Please design the inner arm tube for the four slanted arms of a six-rotor drone. Four go in each craft, so 1,600 a year.

Measure from its inner end, x outward. That end stops on a lip in a clamp with a 30.1 mm bore, which grips from x = 0 to 38. An M3 screw comes down from above at x = 10 and sets the tube's roll. A support 10 wide clamps round the tube at x = 108. The outer end goes into a hinge socket, also bored 30.1, from x = 204 to its floor at x = 243. Two short 3 mm pins enter the socket level from either side at x = 218.

The rotor sits at x = 521 and lifts with up to 118 N. Two power leads and a signal lead run inside in a loose twist about 22 mm across. It works outdoors, in rain and farm dust.

The bores at both ends settle the outside at 30 mm, so the wall and the metal are left to choose.

The worst bending is at the clamp's mouth: 118 N x (521 - 38) mm = 57 N m. A 1 mm wall gives a section modulus of 639 mm3 and so 89 MPa, against 240 for 6061-T6. It also leaves a 28 mm bore, with room to spare round the leads. A thicker wall would only add weight.

Stock tube needs no more than a saw cut to 243 mm, drilling in a jig and deburring, then anodising against the weather. The ends and the holes must be smooth on the inside too, since a burr there could cut through a power lead's insulation. The roll screw has a 3.1 mm hole at x = 10, through the upper wall only. The pins have 3.1 mm holes through both side walls at x = 218. Those lie on the neutral axis for lift, so they cost almost no bending strength.

CAD program (CadQuery, mm):

```python
"""Slant boom."""

import cadquery as cq

BOOM_D, BOOM_WALL = 30, 1
PEG_HOLE = 3.1  # in a boom, for the screw or pin that clocks it

CLAMP_L = 40
SLANT_CLAMP_R = 132
CLAMP_LIP = 2
PEG_AT = 10
SPLIT_R = 368
SOCKET_FLOOR = 11
FORK_PIN_X = -36

root = SLANT_CLAMP_R - CLAMP_L / 2 + CLAMP_LIP
length = SPLIT_R - SOCKET_FLOOR - root

boom = cq.Workplane("YZ").circle(BOOM_D / 2).circle(BOOM_D / 2 - BOOM_WALL).extrude(length)
peg_hole = cq.Workplane("XY").center(PEG_AT, 0).circle(PEG_HOLE / 2).extrude(BOOM_D)
pin_hole = (
    cq.Workplane("XZ")
    .center(length + SOCKET_FLOOR + FORK_PIN_X, 0)
    .circle(PEG_HOLE / 2)
    .extrude(BOOM_D, both=True)
)

result = boom.cut(peg_hole).cut(pin_hole)
```
